A servo motor's stator core is 30 mm long and built up from sheets. Design the sheet. Angles count from the right, with the locking screw at 90 degrees.

- Twelve coils, each 73 turns of 0.5 mm wire, wound by needle round its own tooth. Slot insulation is 0.25 mm thick.
- The rotor is 44 mm in diameter, with eight poles, and turns at up to 3000 rpm.
- The core is shrunk into a 74 mm aluminium bore and must be about 0.1 mm larger.
- An M3 screw with a 2 mm dog, 1 mm long, enters from outside and must lock the core.
- End insulators locate by three pegs of 1.84 mm, on a 34.5 mm radius at 30, 150 and 270 degrees.
- The sheets must hold together before winding.
- 1.2 million a year.

Eight poles at 3000 rpm give 200 Hz, so the core is built from coated 0.5 mm electrical steel, sixty sheets to 30 mm. A progressive die blanks them and joins them by six half-sheared interlocks. Pegs on every sheet would also hook each core onto the next in the die, so the sheet has two forms. Fifty-nine in each core have pegs; in the sixtieth, with which the die starts the core, the six spots are pierced right through at 1.5 mm. It takes its neighbour's 0.3 mm pegs and has none of its own, so that the cores come apart. The model builds both: the sheet with pegs is its result, and the pierced one is end_sheet. The finished stack is ground to 74.1 mm.

- The bore is 45 mm, which leaves a 0.5 mm gap.
- The teeth are 6 mm wide with parallel sides. Each slot has about 76 mm², and its 146 wires hold 28.7 mm² of copper, a fill of 38% that a needle can wind.
- The slot mouths are 2.2 mm wide, for the wire to pass.
- The yoke carries half a tooth's flux and is over 4 mm thick, more than half a tooth's width.
- Peg holes, interlocks and notch all lie behind teeth, where the flux divides.
- The notch is 2.4 mm wide: the dog enters, and the screw's cone seats on both edges.

The model, in build123d:

```python
"""Stator lamination."""

import math
from build123d import *

bore_d = 74
teeth = 12
sheet_t = 0.5
stator_d, stator_bore = 74.1, 45  # shrink fit: the stack is ground to js6, the housing bored to JS7
tooth_w, slot_in, slot_out, slot_r, mouth_w, mouth_r = 6, 24, 32.5, 0.6, 2.2, 0.25
peg_d = 2
peg_circle_r = 34.5
notch_w, notch_h = 2.4, 2.2  # clocks the stack on the winder and in the shrinking fixture, and takes the set screw
lock_d, lock_h, lock_circle_r = 1.5, 0.3, 34  # half-sheared interlocks that join the sheets in the die
tooth_pitch = 360 / teeth


def polar(r, angle):
    return r * math.cos(math.radians(angle)), r * math.sin(math.radians(angle))


peg_spots = [polar(peg_circle_r, 30 + 120 * k) for k in range(3)]
stator_lock_spots = [polar(lock_circle_r, 60 * k) for k in range(6)]
upward = (Align.CENTER, Align.CENTER, Align.MIN)


def slot_half_width(y):
    half = math.radians(tooth_pitch / 2)
    return (y * math.sin(half) - tooth_w / 2) / math.cos(half)


def slot_outline():
    """One slot, about +Y, between parallel-sided teeth."""
    near, far = slot_half_width(slot_in), slot_half_width(slot_out)
    with BuildSketch() as sketch:
        Polygon((near, slot_in), (far, slot_out), (-far, slot_out), (-near, slot_in), align=None)
        fillet(sketch.vertices(), slot_r)
    return sketch.sketch


def toothed_ring(outside, bore):
    slot = slot_outline()
    with BuildSketch() as sketch:
        Circle(outside / 2)
        Circle(bore / 2, mode=Mode.SUBTRACT)
        with PolarLocations(0, teeth, tooth_pitch / 2):
            add(slot, mode=Mode.SUBTRACT)
            with Locations((0, slot_in)):
                Rectangle(mouth_w, 6, mode=Mode.SUBTRACT)
    return sketch.sketch


def interlocked(sheet, spots):
    """A sheet with a peg above and a pit below at each spot."""
    with BuildPart() as part:
        add(sheet)
        with Locations([(x, y, sheet_t) for x, y in spots]):
            Cylinder(lock_d / 2, lock_h, align=upward)
        with Locations(spots):
            Cylinder(lock_d / 2, lock_h, align=upward, mode=Mode.SUBTRACT)
    return part.part


with BuildPart() as part:
    extrude(toothed_ring(stator_d, stator_bore), amount=sheet_t)
    with Locations(peg_spots):
        Hole(peg_d / 2)
    with BuildSketch():
        with Locations((0, bore_d / 2)):
            RectangleRounded(notch_w, 2 * notch_h, mouth_r)
    extrude(amount=sheet_t, mode=Mode.SUBTRACT)

# The die starts each core with this sheet: it has no pegs to hook onto the core before
with BuildPart() as end_sheet:
    add(part.part)
    with Locations(stator_lock_spots):
        Hole(lock_d / 2)

# The other fifty-nine
result = interlocked(part.part, stator_lock_spots)
```
